This is the front cover of a 1.65 m advertising robot, 600 a year. Heights are above the floor, widths from the middle.

- The face leans back 9° and passes 145 mm ahead of the axle at height 586. Below about 497 it sweeps forward to 29°.
- The screen's glass, 406 × 746 mm with corners of 7 mm radius, lies flush in it, centred at 1,070.
- The side covers leave 446 mm between them at 586, widening to 451 near the top. Below, the hip covers' edge lies 1 to 2 mm outside a line through 222 at 586, 210 at 500, 163 at 426, 97 at 358 and 66 at 338. The top ends at 1,463, the foot in the middle at 328, just above the chin cover.
- Steel supports stand 20 mm behind the face.
- Speakers with 46 mm cones sit at ±118, height 473.
- A lamp lens fills a trapezoid, ±23 at 566 to ±40 at 490, with corners of 10 mm radius. Below it a badge plate is cemented on, ±48 at 453 to ±67 at 375.

A knee may press the lower part with 100 N. Range 5 to 35 °C. No screws may show, and we can't paint.

At 1.1 m tall and 600 a year, a mould would cost too much. The face bends about one axis only, so 3 mm ABS, coloured through, vacuum-forms over a simple tool. A router then cuts outline, openings and flutes.

The cover is 444 mm wide, inside the 446 mm that the side covers leave at 586, so 1 mm is free on each side. From 20 up to 35 °C it grows 444 × 85e-6 × 15 = 0.6 mm, half on each side, and still clears them. The screen's window is 409 × 749 mm, a gap of 1.5 mm all round. From 20 down to 5 °C it shrinks 749 × 85e-6 × 15 = 1 mm, shared by both ends, so it doesn't touch the glass. The lamp's opening is 0.3 mm larger than the lens all round.

Before each speaker are 14 slots, 2 mm wide and 55 mm high. Flutes of the same width at 11 mm pitch run over the lower front and hide the grilles among them. They are 1 mm deep, which leaves 2 mm of wall for the knee. The inner ones end on a groove round a smooth middle field. No hole is drilled from the front; the back stays plain for cemented fixings to the steel.

The part in CadQuery (millimetres):

```python
"""Fascia.

Its heights are taken in the robot's frame: the origin lies on the floor under the middle of the axle, and front is -y.
The part lies in the face's own frame: the origin lies on the face at height 586, y runs up the leaning face and z out of it.
"""

from math import atan2, cos, degrees, hypot, radians, sin, sqrt, tan
import cadquery as cq

WALL = 3
WAIST_Z = 586
LEAN, FRONT_Y = 9, -145  # the front face leans back; its place at the waist seam
KNEE_Z, KNEE_R, APRON = 497, 330, 29  # below the knee it sweeps out to the prow
FASCIA_HALF, FASCIA_TOP, FASCIA_R = 222, 1463, 22
SHIELD = [(222, 586), (222, 558), (219, 530), (210, 500), (191, 466), (163, 426), (131, 391), (97, 358), (79, 345), (66, 338)]  # the fascia's lower edge: x, z
RIB_PITCH, RIB_W, RIB_DEEP, RIB_TOP, RIB_COUNT = 11, 2, 1, 596, 19
FIELD = [(74, 360), (28, 575)]  # the flutes end on a groove round the smooth field of lamp and badge: x, z
GRILLE_X, GRILLE_Z, GRILLE_SLOTS = 82.5, (446, 501), 14
LAMP = ((23, 566), (40, 490), 10)
LAMP_GAP = 0.3
GLASS = (406, 746)
GLASS_GAP = 1.5
SCREEN_V = 490


def between(rows, at):
    """The height at an x, on a curve that passes through the rows and never overshoots them."""
    rows = sorted(rows)
    rates = [(b[1] - a[1]) / (b[0] - a[0]) for a, b in zip(rows, rows[1:])]
    slopes = [rates[0], *(2 * p * q / (p + q) if p * q > 0 else 0 for p, q in zip(rates, rates[1:])), rates[-1]]
    k = max(0, min(len(rows) - 2, sum(r[0] <= at for r in rows) - 1))
    (x0, a), (x1, b) = rows[k], rows[k + 1]
    p, q = slopes[k], slopes[k + 1]
    h = x1 - x0
    t = (at - x0) / h
    return (1 + 2 * t) * (1 - t) ** 2 * a + t * (1 - t) ** 2 * h * p + t * t * (3 - 2 * t) * b + t * t * (t - 1) * h * q


def front_y(z):
    """The front face at a height."""
    upper, lower = radians(LEAN), radians(APRON)
    knee, leg = FRONT_Y + (KNEE_Z - WAIST_Z) * tan(upper), KNEE_R * tan((lower - upper) / 2)
    if z >= KNEE_Z + leg * cos(upper) or z <= KNEE_Z - leg * cos(lower):
        return knee + (z - KNEE_Z) * tan(upper if z > KNEE_Z else lower)
    y0, z0 = knee + leg * sin(upper) - KNEE_R * cos(upper), KNEE_Z + leg * cos(upper) + KNEE_R * sin(upper)
    return y0 + sqrt(KNEE_R**2 - (z - z0) ** 2)


def front_uv(x, z):
    """Where a point of the front face lies, seen square to the upper face."""
    lean = radians(LEAN)
    return x, (front_y(z) - FRONT_Y) * sin(lean) + (z - WAIST_Z) * cos(lean)


def front(wall=0):
    """All that lies behind the front face."""
    bend = radians(APRON - LEAN)
    radius = KNEE_R + wall
    start = (KNEE_Z - WAIST_Z) / cos(radians(LEAN)) + KNEE_R * tan(bend / 2)
    middle, end = [(start - radius * sin(a), KNEE_R - radius * cos(a)) for a in (bend / 2, bend)]
    return (
        cq.Workplane("YZ", origin=(-400, 0, 0))
        .moveTo(1000, -wall)
        .lineTo(start, -wall)
        .threePointArc(middle, end)
        .line(-300 * cos(bend), 300 * sin(bend))
        .vLineTo(-200)
        .hLineTo(1000)
        .close()
        .extrude(800)
    )


def fascia_blank():
    top = front_uv(0, FASCIA_TOP)[1]
    shield = [front_uv(x, z) for x, z in SHIELD]
    left_shield = [(-u, v) for u, v in shield[::-1]]
    prow_x = SHIELD[-1][0] - 2
    prow = [front_uv(x, z) for x, z in ((prow_x, 336), (40, 330), (0, 328), (-40, 330), (-prow_x, 336))]
    return (
        cq.Workplane("XY", origin=(0, 0, -50))
        .moveTo(-FASCIA_HALF, top)
        .lineTo(FASCIA_HALF, top)
        .lineTo(*shield[0])
        .spline(shield[1:], includeCurrent=True)
        .lineTo(*prow[0])
        .spline(prow[1:], includeCurrent=True)
        .lineTo(*left_shield[0])
        .spline(left_shield[1:], includeCurrent=True)
        .close()
        .extrude(150)
        .edges("|Z")
        .edges(">Y")
        .fillet(FASCIA_R)
    )


def rib_lines():
    """The flutes of the fascia: x, and their heights at foot and top."""
    edge = SHIELD[1:]
    for k in range(RIB_COUNT):
        x = RIB_PITCH * (k + 0.5)
        middle = min(FIELD[1][1], between(FIELD, x))
        yield x, max(middle, between(edge, max(x + 7, edge[-1][0])) + 6), RIB_TOP


def grille_lines():
    return [(GRILLE_X + k * RIB_PITCH / 2, *GRILLE_Z) for k in range(GRILLE_SLOTS)]


def front_slots(lines):
    slots = cq.Workplane("XY", origin=(0, 0, -50))
    for x, z0, z1 in lines:
        v0, v1 = front_uv(x, z0)[1], front_uv(x, z1)[1]
        middle = (v0 + v1) / 2
        slots = slots.pushPoints([(x, middle), (-x, middle)]).slot2D(v1 - v0, RIB_W, 90)
    return slots.extrude(150)


def field_groove():
    corners = [front_uv(x, z) for x, z in FIELD + [(-x, z) for x, z in FIELD[::-1]]]
    groove = cq.Workplane("XY")
    for (u0, v0), (u1, v1) in zip(corners, corners[1:]):
        run = (
            cq.Workplane("XY", origin=(0, 0, -50))
            .pushPoints([((u0 + u1) / 2, (v0 + v1) / 2)])
            .slot2D(hypot(u1 - u0, v1 - v0) + RIB_W, RIB_W, degrees(atan2(v1 - v0, u1 - u0)))
            .extrude(150)
        )
        groove = groove.union(run) if groove.solids().size() else run
    return groove


def lamp_window():
    (top, z1), (foot, z0), radius = LAMP
    top, foot = top + LAMP_GAP, foot + LAMP_GAP
    v0, v1 = front_uv(0, z0)[1] - LAMP_GAP, front_uv(0, z1)[1] + LAMP_GAP
    return (
        cq.Workplane("XY", origin=(0, 0, -50))
        .polyline([(foot, v0), (top, v1), (-top, v1), (-foot, v0)])
        .close()
        .extrude(150)
        .edges("|Z")
        .fillet(radius + LAMP_GAP)
    )


screen_window = (
    cq.Workplane("XY", origin=(0, SCREEN_V, 0))
    .box(GLASS[0] + 2 * GLASS_GAP, GLASS[1] + 2 * GLASS_GAP, 40)
    .edges("|Z")
    .fillet(7 + GLASS_GAP)
)

fascia = fascia_blank().intersect(front()).cut(front(WALL))
fascia = fascia.cut(screen_window).cut(lamp_window())
fascia = fascia.cut(front_slots(rib_lines()).cut(front(RIB_DEEP)))
fascia = fascia.cut(field_groove().cut(front(RIB_DEEP)))
fascia = fascia.cut(front_slots(grille_lines()))

result = fascia
```
